- Carries one side of a robot's tilting camera head and lets its cables out along the tilt axis.
- Datum: the head's side face, on the tilt axis; outward positive.
- Head: aluminium, about 60 g, with a 10 mm bore that is 4 mm deep for the trunnion. The joint must never turn or loosen.
- Bearing: 10 × 15 × 4 mm, inner ring from 11.7 to 15.7 mm. Its inner ring has to be located toward the head.
- Cables: three leads, fitted with plugs of 7 × 2.8 mm that must pass through one at a time. A slit silicone bush, fitted after them, lines the bore and keeps them off its edges.
- Motion: 0 to 72°, slow. Another support drives the head.
- Splashes as far as the bearing; one per robot, 150 a year.

The plug's diagonal is √(7² + 2.8²) = 7.5 mm, so the bore is 8 mm. Inside a 10 mm bearing that leaves a wall of only 1 mm.

The trunnion is pressed into the head with 0.04 mm of interference. If the head doesn't give, the ring's outside is squeezed by 0.4%. By Lamé's formulas that takes a pressure of 0.004 × 71,700 / ((5² + 4²) / (5² − 4²) − 0.33) = 68 MPa, and the stress is highest at the bore: 2 × 68 × 5² / (5² − 4²), about 380 MPa. 6061-T6 yields near 276 MPa; 7075-T6 stands about 500, so I use that.

Bearing journal and bore are turned from the bar in one chucking, then the press seat is turned. A collar 11.2 mm across fills the 11.7 mm between head and bearing. It gives the inner ring a shoulder 0.6 mm high. The tip ends 0.2 mm short of the bearing's outer face, and both ends have lead-ins. The head's weight, under 1 N, decides nothing.

The part in OpenSCAD (millimetres):

```openscad
// Trunnion.

$fn = 96;

PRESS = 0.02;
JOURNAL_FIT = 0.006;
RECESS_HALF = 27;
TILT_BEARING = [10, 15, 4];  // sealed 6700
CASE = [32, 36];
TRUNNION_SEAT = 10;
TRUNNION_BORE = 8;  // a six-pole SH plug, 7 x 2.8, passes the bore
TRUNNION_COLLAR = 11.2;
TRUNNION_IN = 4;
TILT_LIP = 0.7;

TRUNNION_SHOULDER = RECESS_HALF + TILT_LIP - CASE[0] / 2;
TRUNNION_TIP = TRUNNION_SHOULDER + TILT_BEARING[2] - 0.2;
TRUNNION_R = (TILT_BEARING[0] + JOURNAL_FIT) / 2;
TRUNNION_JOURNAL = [
    [TRUNNION_R - 0.3, TRUNNION_TIP],
    [TRUNNION_R, TRUNNION_TIP - 0.3],
    [TRUNNION_R, TRUNNION_SHOULDER],
    [TRUNNION_COLLAR / 2, TRUNNION_SHOULDER],
    [TRUNNION_COLLAR / 2, 0]
];
TRUNNION_PRESS = [
    [TRUNNION_SEAT / 2 + PRESS, 0],
    [TRUNNION_SEAT / 2 + PRESS, 0.6 - TRUNNION_IN],
    [TRUNNION_SEAT / 2 - 0.2, -TRUNNION_IN]
];

rotate_extrude()
    polygon(concat(
        [[TRUNNION_BORE / 2, TRUNNION_TIP]],
        TRUNNION_JOURNAL,
        TRUNNION_PRESS,
        [[TRUNNION_BORE / 2, -TRUNNION_IN]]
    ));
```
